Between a drone's rear motor pod and its folding leg sits a small base, 40,000 a year. It holds the leg's pivot and gives its latch something to catch on.

Datum: centre of the pod's seat, x outboard, z up. The base lies in a round recess 26 mm across, against z = 0; the pod's rim is at z = -2.6. Two 2 mm screws enter from below at y = ±9.7.

The leg's top bears on the plane z = -1.8. Its pivot is a 2 x 8 mm coiled spring pin along y, at x = -7.65, z = -4.5, through a tongue 4 mm wide. The leg swings 88° inboard.

The latch is a strip 4 mm wide and 1.35 mm thick. Its outer face stands at x = 5.6, and a barb reaches 0.8 mm further outboard just above z = 0. It arrives from below. A landing loads the latch with up to 40 N and the pin with about 50 N.

Forty to fifty newtons on small ears and a thin plate call for a stiff plastic, so this is PA6-GF30, moulded with one slide for the pin hole.

The plate is a disc 25.2 mm across and 1.8 mm thick. That fills the height between the pod's seat and the leg's top, and leaves the plate 0.8 mm inside the pod's rim.

Two ears, 2.1 mm thick, stand 4.2 mm apart, which gives the tongue 0.1 mm each side. The 8 mm pin ends 0.2 mm short of each ear's outer face, so it bears on 1.9 mm of each. On the 2 mm pin, 50 N makes a bearing pressure of 50 / (2 x 1.9 x 2) = 6.6 MPa. The ears widen toward the plate to carry side loads. Their holes are 1.95 mm, so the spring pin stays put without a head or clip.

The latch window is 4.6 mm wide at the top. Its outboard side slopes back 1.4 mm toward the underside, which pushes the barb inward as the leg swings down, until it springs out over a sharp top edge. Swinging about the pin, the barb reaches the underside at x = 6.9 to 7.0, and the window ends there at x = 7.1. With a slope of 0.8 mm it would end at x = 6.5, and the latch would butt against the plate unless a finger held it in.

CAD program (build123d, mm):

```python
"""Leg base. Screwed into a rear pod, with two ears for the leg's pin and a window for its latch."""

import math
from build123d import *

SIDES = (1, -1)                     # left, right
DRAFT = 1
CLEAR = 2.3
ARM_WALL = 1.3
POD_R = 14.5
FOOT_T = 1.8
LEG_SCREW_Y = 9.7
REAR_LEG = dict(x=0.5, lean=-3, length=55.8, flare=[(-1, 11.4, 8.8, 12.2), (2.5, 9, 6.8, 10.6), (6, 6.2, 5.4, 9.3), (10, 4.8, 4.8, 8.6)], foot=(3.1, 6), folds=True)
KNEE = (-8, 0, -3.1)
KNEE_R = 2.4
KNEE_W = 4
EAR_T = 2.1
PIN_HOLE = 1.95
CLICK_X = 5
CLICK_W = 4
CLICK_Z = 2.15


def tan(angle):
    return math.tan(math.radians(angle))


def peg(d, z0, z1, at=(0, 0), draft=DRAFT):
    """A round boss or hole, d across at z0, that narrows toward z1."""
    plane, height = Plane((*at, z0), x_dir=(1, 0, 0), z_dir=(0, 0, z1 - z0)), abs(z1 - z0)
    return Solid.make_cone(d / 2, d / 2 - height * tan(draft), height, plane) if draft else Solid.make_cylinder(d / 2, height, plane)


def rounded(xs, ys, z, radius=0):
    """A rectangle at height z."""
    with BuildSketch(Plane.XY.offset(z)) as sketch:
        with Locations((sum(xs) / 2, sum(ys) / 2)):
            size = abs(xs[1] - xs[0]), abs(ys[1] - ys[0])
            RectangleRounded(*size, radius) if radius else Rectangle(*size)
    return sketch.sketch.face()


def both(size):
    return -size / 2, size / 2


def support_axis(support):
    return Pos(support["x"], 0, -FOOT_T) * Rot(0, -support["lean"], 0)


KNEE_AXIS = Pos(*KNEE) * Rot(-90, 0, 0)

axis = support_axis(REAR_LEG) * KNEE_AXIS
(x, _, z), edge = axis.position, (support_axis(REAR_LEG) * Pos(CLICK_X, 0, CLICK_Z)).position.X + 0.1
with BuildPart() as part:
    add(peg(2 * (POD_R - ARM_WALL - 0.6), 0, -FOOT_T, draft=2))
    for side in SIDES:
        with BuildSketch(Plane.XZ.offset(side * (KNEE_W / 2 + 0.1))):
            with Locations((x, z)):
                Circle(KNEE_R)
            Polygon((x - KNEE_R, z), (x + KNEE_R, z), (x + KNEE_R + 0.05, 0.1 - FOOT_T), (x - KNEE_R - 1, 0.1 - FOOT_T), align=None)
        extrude(amount=side * EAR_T)
    loft([rounded((edge - 3.4, edge + more), both(CLICK_W + 0.6 + more / 4), level) for more, level in ((0, 0), (1.4, -FOOT_T))], ruled=True, mode=Mode.SUBTRACT)      # its slope reaches past the barb's path, and pushes the barb inward
    add([axis * peg(PIN_HOLE, -6, 6, draft=0), *(peg(CLEAR, 0, -FOOT_T, (0, side * LEG_SCREW_Y), 0) for side in SIDES)], mode=Mode.SUBTRACT)

result = part.part
```
